A robot's hollow tool spindle runs in a preloaded pair of bearings, 65 × 85 × 10 each. The piece wanted here clamps their inner rings and also gives the outer lip seal something to run on.

From the front bearing's face forwards, the spindle has:
- 0 to 3.7: ground seat, 65 mm
- 3.7 to 6.5: groove with a 2 mm O-ring
- 6.5 to 14: thread M65 × 1.5
- beyond: 63 mm

A torch flange reaches back to 14.5. The inner ring's face is 73 mm in diameter at most. The seal is 75 × 90 × 8, with its lip at about 8, and comes on from the front. DIN 3760 applies to its track. The spindle turns at up to 105 rpm among spatter and abrasive dust, and no grease may leak past. 1,500 a year.

A nut that also serves as a seal track must run true, and a thread alone does not centre it. So only the front 7 mm of the bore is threaded. The rear is a ground 65.02 mm pilot that sits on the bearing seat and closes over the O-ring.

Nothing in the ring's shape keeps it from working loose as the spindle reverses, and then the bearings would lose their preload. So it goes on with medium-strength thread lock, put on the ring's own clean thread so that the pilot and the O-ring stay free of it.

The outside is 75 mm. Dust would wear a groove into soft steel, so I use 42CrMo4, induction-harden the track to 55 to 58 HRC and plunge-grind it to Ra 0.4. DIN 3760 asks for at least 55 where dirt comes from outside. The front 4 mm taper down to 70.7 mm, which leads the seal's lip on.

The ring is 14 mm long and stops half a millimetre short of the torch flange. Its last millimetre is reduced to 71 mm, so that it presses on the inner ring only. With the outside reserved for the seal, the spanner needs another hold: four slots, 4 mm wide and 1.5 deep, in the front face. They run out through the taper, up to where it is 72.3 mm in diameter, and their edges, still sharp in the model, could nick the lip. So the slots are deburred, and the seal comes on over a thin fitting sleeve that covers them. The sleeve's nose is 70.7 mm or less, like the taper's, and it is drawn out forwards before the torch flange goes on.

The part in build123d (millimetres):

```python
"""Lock ring. Its plain bore centres it on the spindle's bearing seat and closes on an O-ring; its outside is the hardened and ground track of the outer lip seal. z = 0 is its front face, and the bearing's face is at z = 14."""

from collections import namedtuple
from build123d import *

RIGHT = (1, 0, 0)
BACK = (0, 1, 0)
UP = (0, 0, 1)
ORIGIN = (0, 0, 0)
Ring = namedtuple("Ring", "bore d width")
CLOSE = 0.02  # the ground pilot's bore is larger than the bearing's by this
SEAL_NOSE, SEAL_RAMP = {50: 46.4, 55: 51.3, 75: 70.7}, 4  # DIN 3760: a shaft enters the lip at this diameter, on a ground cone of that length
SPINDLE_BEARING = Ring(65, 85, 10)
LOCK_RING = Ring(65, 75, 14)
LOCK_THREAD_LENGTH, LOCK_SLOT, LOCK_SLOTS = 7, (4, 1.5), 4  # thread lock goes on this thread; the slots take a tube spanner, and are deburred for the seal's lip


def face_at(at, out):
    """The plane through a point that looks along `out`."""
    return Plane(at, x_dir=UP if out[0] and out[1] else BACK if out[0] else RIGHT, z_dir=out)


def outline(points, plane=Plane.XY, inset=0):
    """A sketch through corners (u, v) or (u, v, radius), drawn in by `inset` all round."""
    if sum(a[0] * b[1] - a[1] * b[0] for a, b in zip(points, points[1:] + points[:1])) < 0:
        points = points[::-1]
    with BuildSketch(plane) as sketch:
        Polygon(*[p[:2] for p in points], align=None)
        for u, v, radius in (p for p in points if len(p) == 3 and p[2]):
            fillet(sketch.vertices().sort_by_distance((u, v, 0))[0], radius)
        if inset:
            offset(amount=-inset)
    return sketch.sketch


def turn(profile, at=ORIGIN, out=UP, mode=Mode.ADD):
    """Revolves corners (radius, height) about the axis through `at`."""
    plane = face_at(at, out)
    return revolve(outline(profile, Plane(at, x_dir=plane.x_dir, z_dir=-plane.y_dir)), Axis(at, out), mode=mode)


def steps(start, *lands, edge=0.5):
    """An outer profile through lands (diameter, z of its end), with both ends chamfered."""
    points = []
    for d, end in lands:
        points += [(d / 2, start), (d / 2, end)]
        start = end
    (r0, z0), (r1, z1) = points[0], points[-1]
    return [(r0 - edge, z0), (r0, z0 + abs(edge)), *points[1:-1], (r1, z1 - abs(edge)), (r1 - edge, z1)]


def bores(start, *lands, edge=0.5):
    """An inner profile, with a lead-in at both mouths."""
    return steps(start, *lands, edge=-edge)


def nosed(outer, end=1):
    """The profile with the cone that leads a lip seal on, at its high end (1) or its low end (-1)."""
    *body, (r, _), (_, z) = outer[::end]
    return [*body, (r, z - end * SEAL_RAMP), (SEAL_NOSE[2 * r] / 2, z)][::end]


def turn_blank(outer, inner=None, **more):
    turn(outer + (inner[::-1] if inner else [(0, outer[-1][1]), (0, outer[0][1])]), **more)


LOCK_PILOT_D = SPINDLE_BEARING.bore + CLOSE
LOCK_RING_PROFILES = (nosed(steps(0, (LOCK_RING.d, LOCK_RING.width - 1), (71, LOCK_RING.width), edge=0.3), -1),
                      [*bores(0, (LOCK_RING.bore, LOCK_THREAD_LENGTH), (LOCK_PILOT_D, LOCK_RING.width), edge=0.3)[:-2], (LOCK_PILOT_D / 2, LOCK_RING.width - 1), (LOCK_PILOT_D / 2 + 0.5, LOCK_RING.width)])

with BuildPart() as ring:
    turn_blank(*LOCK_RING_PROFILES)
    with BuildSketch(), PolarLocations((LOCK_RING.bore + LOCK_RING.d) / 4, LOCK_SLOTS):
        Rectangle(LOCK_RING.d - LOCK_RING.bore, LOCK_SLOT[0])
    extrude(amount=LOCK_SLOT[1], mode=Mode.SUBTRACT)

result = ring.part
```
